- Dark trim round the front and sides of the grey turret on a pool robot's cover. The brand wants it to read as one unbroken band from the front.
- Turret surface: straight lines join two smooth outlines, symmetrical about x = 0, with y rearward.
- At z = 214 the outline passes (0, -55), (53, -47.5), (67, 2), (65, 39).
- At z = 253 it passes (0, -24), (37, -18.5), (49, 14), (47, 37).
- A separate cap covers the turret from z = 253 up.
- The turret is part of the cover's shell, which is moulded in grey ASA.
- The band should end near the turret's middle, y = 20 to 35, and be 20 to 30 mm high.
- It must stay on without visible fixings, through sun, chlorine and knocks.
- 50,000 a year.

Paint would need masking on a sloping surface and would chip, so the band is a separate moulding in black ASA, a plastic that keeps its colour in the sun and welds to a like plastic behind it. No screw shows. The weld is made by ultrasound, and with a plain inner face it would not hold reliably, so that face has 25 ridges that melt to make it, 0.4 mm high and 0.8 mm wide. They are 10 mm apart at the bottom and 8 at the top, run up the slope so that they come off the core, and fade out 2 to 4 mm short of the lower and upper edges.

Its inner face follows the turret. The outer face is the same surface moved outward, which leaves a wall of 1.2 to 1.5 mm: thin enough to look like trim, thick enough to fill from one gate at the middle of the lower edge.

It runs from z = 217, just above the turret's lower outline, to about 242, so some plain turret shows below the cap. The ends lie at y = 24 at the bottom and 30 at the top, a slight slant.

The turret narrows upward everywhere that the band covers, so the piece lifts straight off its core without slides, and drops on to the turret from above.

The model, in CadQuery:

```python
"""Turret band."""

import cadquery as cq

TURRET_TOP = 253
TURRET_RINGS = [
    [(x, y, 194) for x, y in [(0, -61), (31, -59.5), (56, -53), (68, -35), (71, 0), (69, 40), (56, 78), (32, 101), (0, 108)]],
    [(x, y, 214) for x, y in [(0, -55), (29, -53.5), (53, -47.5), (64, -31), (67, 2), (65, 39), (53, 74), (30, 95), (0, 102)]],
    [(x, y, TURRET_TOP) for x, y in [(0, -24), (20, -23), (37, -18.5), (46, -6), (49, 14), (47, 37), (39, 58), (22, 72), (0, 76)]],
]
BAND = [(-80, 217), (24, 217), (30, 241), (-80, 243)]  # the black band, seen from the side
BAND_THICK = 1.4
RIDGE_H, RIDGE_PITCH, RIDGES = 0.4, 10, 25  # on the inner face, for the weld; each is twice as wide as high


def closed(half):
    """Both sides of a half ring, from the tail round by the nose."""
    return [cq.Vector(-x, y, z) for x, y, z in half[:0:-1]] + [cq.Vector(*p) for p in half[:-1]]


def tangents(ring):
    around = zip(ring[-1:] + ring[:-1], ring, ring[1:] + ring[:1])
    return [((b - a).normalized() * (c - b).Length + (c - b).normalized() * (b - a).Length).normalized() for a, b, c in around]


def widened(ring, by):
    """A level ring, moved outward."""
    return [p + t.cross(cq.Vector(0, 0, 1)) * by for p, t in zip(ring, tangents(ring))]


def hoop(ring, like):
    """A closed spline through a ring, paced like another so that a loft doesn't twist."""
    pace = [0.0]
    for a, b in zip(like, like[1:] + like[:1]):
        pace.append(pace[-1] + (b - a).Length)
    return cq.Wire.assembleEdges([cq.Edge.makeSpline(ring, periodic=True, parameters=pace)])


def turret(out=0.0):
    """The turret, its level outlines moved outward by 1.15 times so much; square to the sloping surface that is roughly so much."""
    foot, plinth, top = (widened(closed(r), out * 1.15) for r in TURRET_RINGS)
    rings = [p + cq.Vector(0, 0, out) for p in foot], plinth, [p + (p - q) * (out / (p.z - q.z)) for p, q in zip(top, plinth)]
    return cq.Solid.makeLoft([hoop(r, closed(TURRET_RINGS[1])) for r in rings], True)


def weld_ridges():
    """They run up the band's inner face, sink into it at both ends, and melt to weld it to the turret."""
    plinth, top = (closed(r) for r in TURRET_RINGS[1:])
    levels = BAND[0][1] + 1, BAND[2][1] - 1
    low, high = (hoop([p + (q - p) * ((z - p.z) / (q.z - p.z)) for p, q in zip(plinth, top)], plinth) for z in levels)
    ridges = []
    for k in range(RIDGES):
        at = 0.5 + (k - RIDGES // 2) * RIDGE_PITCH / low.Length()  # the nose is half way round
        foot, along = low.positionAt(at), low.tangentAt(at)
        rise = high.positionAt(at) - foot
        out = along.cross(rise).normalized()
        sections = []
        for t, sunk in ((0, 0.52), (0.2, 0.02), (0.8, 0.02), (1, 0.52)):  # the inner face lies 0.02 outside the turret
            p = foot + rise * t + out * sunk
            root = p + out * RIDGE_H
            corners = [p - out * RIDGE_H, root + along * (2 * RIDGE_H), root - along * (2 * RIDGE_H)]
            sections.append(cq.Wire.makePolygon(corners, close=True))
        ridges.append(cq.Solid.makeLoft(sections, True))
    return ridges


band = (
    cq.Workplane("YZ")
    .polyline(BAND)
    .close()
    .extrude(80, both=True)
    .intersect(cq.Workplane(obj=turret(BAND_THICK)))
    .cut(cq.Workplane(obj=turret(0.02)))
    .union(cq.Workplane().newObject(weld_ridges()))
)

result = band
```
